No unfiltered air may slip past the top of a round filter cartridge in our air purifier. Design the seal that stays on the cartridge and is thrown away with it.

The cartridge's upper end cap is a flat ring, 168 to 226 mm across. Above it lies a flat steel deck, smooth from 170 to 240 across, with the fan's inlet in its middle. The cartridge slides in sideways with 9 mm between cap and deck. A hand lever then lifts it until 4.1 mm remain, and holds it there for months. The lift should not have to push with more than 150 N.

The fan draws up to 270 Pa across the joint. Room air, dust, 10 to 35 °C. One per robot, 1,000 robots a year, plus those on spare cartridges.

The two gaps set the thickness. At 6 mm the ring slides in 3 mm clear of the deck, and lifting squeezes it to 4.1 mm, by about a third. That takes up an uneven cap without crushing the foam.

The lift's force sets the width. A ring of 190 to 206 mm has π/4 × (206² − 190²) = 4,980 mm². Closed-cell EPDM sponge pushes back with roughly 26 kPa at this squeeze, which makes 130 N. The pressure on the joint is only 270 Pa, a hundredth of that, so a wider ring would add effort at the lever and nothing else.

The ring's middle, 198 across, lies almost at the middle of the end cap, so it may be stuck on several millimetres off centre and still seal.

It is cut from self-adhesive sheet with a steel-rule die, a cheap tool that also serves the spares.

The model, in build123d:

```python
"""Filter gasket."""

from build123d import *

GASKET, FILTER_GASKET = 6, (206, 190)  # closed-cell EPDM sponge: it slides in 3 below the fan deck, and the lift then squeezes it by a third with 130 N
ADD, CUT = Mode.ADD, Mode.SUBTRACT


def rods(diameter, z0, z1, places=((0, 0),), plane=Plane.XY, mode=ADD):
    add([Solid.make_cylinder(diameter / 2, z1 - z0, plane).moved(Location(plane.from_local_coords((*p, z0)) - plane.origin)) for p in places], mode=mode)


def holes(diameter, z0, z1, places=((0, 0),), plane=Plane.XY):
    rods(diameter, z0, z1, places, plane, CUT)


def ring(outside, bore, z0, z1):
    with BuildPart() as plain:
        rods(outside, z0, z1)
        holes(bore, z0, z1)
    return plain.part


result = ring(*FILTER_GASKET, 0, GASKET)
```
